Each wheel of a 400 kg skid-steered robot runs on its own driven axle. Distances run outward from the drive's mounting face.

- A coupling with a 30 mm bore drives it between 84 and 118, through parallel keys 8 x 7 x 32.
- Two taper roller bearings, 35 mm bore, sit back to back between 124 and 198, with a loose spacer between their inner rings.
- The wheel hub, 30 mm bore, lies between 198 and 243 and is keyed by one 8 x 7 x 40. A 6 mm washer and an M20 lock nut clamp hub and bearings with about 50 kN.
- The tyre's middle is at 222, the floor 250 mm below the axis.

Loads: 981 N of weight, 690 N sideways at the floor when the robot turns, both doubled now and then on uneven ground, and 200 N m of peak torque. Seals keep the weather out of the bearings. 240 a year.

Skidding governs the bending. The 690 N at the floor bends the axle with 172 N m, and the weight adds 23 at the start of the hub's keyway. There the 30 mm section keeps 2.28 cm³, so the stress is 86 MPa, alternating, and 171 on uneven ground, with torque and 74 MPa of the nut's steady pull on top. 42CrMo4 bears both, as the higher one is rare.

Diameters fall outward from one 45 mm collar at 119 to 124, against which the nut clamps bearings, spacer and hub in a single stack. Both bearings share one 35 mm seat, turned in one set-up so that they run true.

The inner stub has two keyways, opposite each other, so that two keys share the torque in a short coupling. The hub's seat ends at 240, 3 mm inside the hub, so the washer always bears on the hub and never on the axle. A 16.4 mm relief leads into the M20 thread; there the 50 kN clamp gives a steady 237 MPa. Zinc protects the rest, with the seats masked.

CAD program (CadQuery, mm):

```python
"""Axle."""

import cadquery as cq

TAPER_BORE = 35
INNER_CONE = 124
OUTER_CONE = 198
STUB_D = 30
STUB_END = 84
HUB_BORE = 30
HUB_END = 243
STUB_KEY = (8, 7, 32, 4, 101.5)
HUB_KEY = (8, 7, 40, 4, 218.5)


def key_outline(key, shaft):
    """A parallel key's outline on the floor of its keyway, toward +x."""
    return cq.Workplane("YZ", origin=(shaft / 2 - key[3], 0, key[4])).slot2D(key[2], key[0], 90)


AXLE_SEAT, AXLE_SHOULDER, AXLE_THREAD = TAPER_BORE + 0.01, HUB_END - 3, (HUB_END + 1, HUB_END + 34)

stub, seat, hub = STUB_D - 0.03, AXLE_SEAT, HUB_BORE - 0.03
axle = (
    cq.Workplane("XZ")
    .polyline([
        (0, STUB_END),
        (stub / 2 - 1, STUB_END), (stub / 2, STUB_END + 1),
        (stub / 2, INNER_CONE - 5),
        (45 / 2 - 0.5, INNER_CONE - 5), (45 / 2, INNER_CONE - 4.5),
        (45 / 2, INNER_CONE),
        (seat / 2, INNER_CONE),
        (seat / 2, OUTER_CONE - 2), (seat / 2 - 1, OUTER_CONE - 1),
        (hub / 2, OUTER_CONE - 1),
        (hub / 2, AXLE_SHOULDER - 0.5), (hub / 2 - 0.5, AXLE_SHOULDER),
        (16.4 / 2, AXLE_SHOULDER),
        (16.4 / 2, AXLE_THREAD[0]),
        (20 / 2, AXLE_THREAD[0]),
        (20 / 2, AXLE_THREAD[1] - 1.8), (20 / 2 - 1.8, AXLE_THREAD[1]),
        (0, AXLE_THREAD[1]),
    ])
    .close()
    .revolve(360, (0, 0, 0), (0, 1, 0))
)
for turn in (0, 180):  # two keys, counted as one and a half: 86 MPa on their flanks at the rated 140 N m
    axle = axle.cut(key_outline(STUB_KEY, STUB_D).extrude(10).rotate((0, 0, 0), (0, 0, 1), turn))
axle = axle.cut(key_outline(HUB_KEY, HUB_BORE).extrude(10))

result = axle
```
